The units ring shows the last digit of a pipette's volume and drives the counter. Heights are from the end of the fixed tube it turns on, 9.55 mm outside and 7.5 mm inside.

- A 6 mm hexagon spindle turns it and slides 19.4 mm through it. The spindle enters from above at assembly.
- A lid 2 mm thick, with a 9.8 mm hole, starts at +8.8.
- Digits are centred at -1.6, on a 7.7 mm radius. They are read a quarter turn clockwise from the pinion, seen from above.
- A click spring on the pinion's side, at +2 to +8.5, needs ten notches, 0.35 mm deep, in a 6.5 mm radius.
- A PA6 pinion, module 0.7 with eight teeth, turns 9.8 mm off the axis. All its teeth reach -4.25; every other one reaches -3.05. Once a turn, between 9 and 0, it must move a quarter turn, and otherwise stay locked.
- The next ring's top is at -5.35. The spindle's drag must not reach it.

Dry, indoor use; 100,000 a year.

One ring has to follow a sliding spindle, click, show a digit and carry, without braking its neighbour. It is injection moulded in acetal, which slides well and runs against the pinion's PA6 as an unlike resin.

A step in the bore stands on the tube's end, so the spindle's downward drag goes into the tube. The ring ends 0.2 mm above the next one. A 9.6 mm journal runs in the lid.

The hexagon hole is 6.3 mm across flats at the top and drafts to 6.14 mm. At the tight end the spindle can turn about 2° either way, little against a 36° click. A 7.6 mm funnel leads the spindle in.

Ten flutes in the crown make one click per microlitre. Ten fine grooves mark the digits' places on the drum, but they are all alike and alone would show no volume. So 0 to 9, about 2.5 mm high, are laser-marked after moulding, each just clockwise of its groove, and rise clockwise, seen from above. The groove for 0 is on the program's -Y side, 108° clockwise from the middle of the gap between the two carry teeth; the marking fixture locates the ring by that gap. The acetal is a black, laser-markable grade, on which the figures come out light.

Below the drum, two teeth move the pinion a quarter turn. A disc of 7.4 mm radius, cut away only between those teeth, lies against the pinion's long teeth and locks it between carries.

The part in build123d (millimetres):

```python
"""Units ring. It stands on the tube's end and runs in the lid, so that the spindle's drag never loads the rings below

The origin is the digits' centre, 1.6 mm below the tube's end; UNITS_Z, TUBE_TOP and the like count from the mouth of the pipette's handle.
"""

from math import acos, cos, pi, radians, sin, tan
from build123d import *

DRAFT = 0.55
PLAY = 0.25
MARGIN = 0.3
UNITS_Z, RING_PITCH, DIGITS, DRUM_R, DRUM_H = 51.6, 6, 10, 7.7, 2.6
MODULE = 0.7
RING_TEETH = 20
BACKLASH = 0.11
LOCK_R = 7.4
GEAR_H = 0.95
END_PLAY = 0.2
BASE, BASE_T, FRAME_TOP, LID_T, TUBE_D, TUBE_BORE, TUBE_TOP = 27, 3, 62, 2, 10, 8, 53.2
JOURNAL_D = 9.6
CROWN_R = 6.5
FLUTE_R = 2
FLUTE_DEPTH = 0.35
HEX_AF = 6
RINGS = BASE + BASE_T
ROOT_R = MODULE * (RING_TEETH / 2 - 1.25)
BAND = RING_PITCH - DRUM_H
ON_BASE = (Align.CENTER, Align.CENTER, Align.MIN)


def lean(height):
    """What a drafted wall moves over this height."""
    return height * tan(radians(DRAFT))


def level(z):
    return Plane.XY.offset(z)


def profile(*points, plane=Plane.XZ):
    """A closed outline; on XZ, the half section of a round piece."""
    return plane * Face(Wire.make_polygon(points))


def tube_r(z):
    """The radius of the frame's tube, on which the rings turn."""
    return TUBE_D / 2 - lean(z - RINGS)


def tooth(count, tip):
    """One involute tooth of 20 degrees, pointing along x."""
    pitch = MODULE * count / 2
    base, root = pitch * cos(radians(20)), pitch - 1.4 * MODULE

    def flank(r, side):
        roll = acos(min(base / r, 1))
        half = (pi * MODULE / 2 - BACKLASH) / (2 * pitch) + tan(radians(20)) - radians(20) - tan(roll) + roll
        return r * cos(half), side * r * sin(half)

    with BuildSketch() as sketch:
        with BuildLine():
            for side in (1, -1):
                ThreePointArc(*(flank(r, side) for r in (base, (base + tip) / 2, tip)))
            Polyline(flank(base, 1), flank(root, 1), flank(root, -1), flank(base, -1))
            ThreePointArc(flank(tip, 1), (tip, 0), flank(tip, -1))
        make_face()
    return sketch.sketch.face()


def digit_ring(z, low, high, driven, carries, end_play=0):
    """A drum from low to high about its digits, which stand at height z. A driven ring has twenty teeth above it (this one has none); one that carries has a locking disc and two carry teeth below."""
    step, top = 360 / RING_TEETH, DRUM_H / 2
    with BuildPart() as ring:
        revolve(profile((0, low), (DRUM_R, low), (DRUM_R - lean(high - low), high), (0, high)), Axis.Z)
        with BuildSketch(level(-top)):  # a tick for each digit, 0 at 270 degrees; the figures are laser-marked after moulding
            with PolarLocations(DRUM_R, DIGITS, start_angle=270):
                Circle(0.25)
        extrude(amount=high + top, mode=Mode.SUBTRACT)
        if driven:
            with BuildSketch(level(top)):
                Circle(ROOT_R)
                with PolarLocations(0, RING_TEETH, start_angle=step / 2):
                    add(tooth(RING_TEETH, LOCK_R))
            extrude(amount=GEAR_H)
        if carries:
            with BuildSketch(level(-top)):
                Circle(LOCK_R)
                Polygon((0, 0), *((10, 10 * tan(radians(k * step))) for k in (0.5, 1.5)), align=None, mode=Mode.SUBTRACT)
            extrude(amount=-GEAR_H)
            with BuildSketch(level(-top)):
                with PolarLocations(0, 2, start_angle=step / 2, angular_range=2 * step):
                    add(tooth(RING_TEETH, LOCK_R))
            extrude(amount=GEAR_H - BAND + 0.2)
            with Locations((0, 0, GEAR_H - BAND - top + end_play)):
                Cylinder(ROOT_R, BAND - GEAR_H - end_play, align=ON_BASE)
        bore = [(tube_r(z + h) + PLAY / 2, h) for h in (-12, TUBE_TOP - z)]
        revolve(profile((0, bore[0][1]), *bore, (0, bore[1][1])), Axis.Z, mode=Mode.SUBTRACT)
    return ring.part


high, top, mouth = 3, FRAME_TOP - END_PLAY - UNITS_Z, TUBE_BORE / 2 - 0.2
with BuildPart() as ring:
    add(digit_ring(UNITS_Z, -DRUM_H / 2, high, driven=False, carries=True, end_play=END_PLAY))
    with BuildSketch(level(high)):  # crown with a flute for each click
        Circle(CROWN_R)
        with PolarLocations(CROWN_R - FLUTE_DEPTH + FLUTE_R, DIGITS):
            Circle(FLUTE_R, mode=Mode.SUBTRACT)
    extrude(amount=top - high, taper=DRAFT)
    with Locations((0, 0, top)):  # journal
        Cone(JOURNAL_D / 2, JOURNAL_D / 2 - lean(LID_T), LID_T, align=ON_BASE)
    revolve(profile((0, top - 1.5), (mouth - 1, top - 1.5), (mouth, top), (mouth + lean(LID_T), top + LID_T), (0, top + LID_T)), Axis.Z, mode=Mode.SUBTRACT)  # lead-in
    with BuildSketch(level(top)):  # slides on the spindle's hexagon
        RegularPolygon((HEX_AF + MARGIN) / 2, 6, major_radius=False)
    extrude(amount=TUBE_TOP - UNITS_Z - top, taper=DRAFT, mode=Mode.SUBTRACT)

result = ring.part
```
